- Job: a rod that slides to and fro in a model steam cylinder, driven by a link from the wheels.
- Datum: the cylinder's rear face and the centre line of its guide.
- Guide: 2.55 mm high, 18 mm deep, closed at the front; 1.95 mm wide over its rear 6 mm and wider ahead of that.
- Link pin: 5.2 mm below the centre line. It travels from 4.7 to 15.2 mm behind the datum. Its end is 1.5 x 1.5 mm and is fixed in the rod.
- Second pin, with the same end: on the centre line. Its body is 2.2 mm long and runs in a fixed slot from 6.95 to 20.85 mm behind the datum.
- Load: up to 2.4 N along the link, which slopes 5° to 30°.
- Dry indoor use, no lubricant, no glue.
- 100,000 a year, two a train.

Two fixed pins at different heights make this a cranked rod, laser-cut in one piece from 1.5 mm plywood with the grain lengthwise.

The second pin sits 4 mm behind the link pin. Its body then stops 0.6 mm short of both ends of its slot. The rod reaches 22 mm ahead of the link pin: at the front it stays about 0.7 mm off the closed end, and at the rear 6.8 mm is still in the guide. Its 2.2 mm height leaves 0.35 mm of play.

A 1.8 mm arm joins the two eyes. At its upper end, 2.4 N on a lever of at most 4.2 mm gives 10 N·mm, about 12 MPa. The eyes are 4 and 4.7 mm across. Their slots are 1.42 mm long, so each pin end is pressed in 0.08 mm tight.

CAD program (OpenSCAD, mm):

```openscad
/*
Valve rod. The link's pin sits in its lower eye; the pin of its upper eye runs in the fixed slot.

The origin is the link pin's centre, 5.2 mm below the guide's centre line, and moves with the rod; -X is the front, +Y is up.
*/

$fn = 96;

T = 1.5;  // set to each batch's measured thickness
GRIP = 0.08;  // a slot is this much shorter than its tab; a test cut in each batch sets the kerf for it
PEG = 1.5;
EYE_D = 4.7;
ROD_W = 2.2;
VALVE_ROD = 22;
VALVE_DROP = [4, 5.2];

u = VALVE_DROP[0];
v = VALVE_DROP[1];

module rod() {
    translate([(u - VALVE_ROD) / 2, v])
        offset(r = 0.9)
            offset(delta = -0.9)
                square([u + VALVE_ROD, ROD_W], center = true);
}

module bar() {
    hull()
        for (p = [[0, 0], VALVE_DROP])
            translate(p)
                circle(d = 1.8);
}

module upper_eye() {
    translate(VALVE_DROP)
        circle(d = EYE_D);
}

module lower_eye() {
    circle(d = 4);
}

module slots() {
    for (p = [[0, 0], VALVE_DROP])
        translate(p)
            square([PEG - GRIP, T], center = true);
}

linear_extrude(height = T)
    difference() {
        union() {
            rod();
            bar();
            upper_eye();
            lower_eye();
        }
        slots();
    }
```
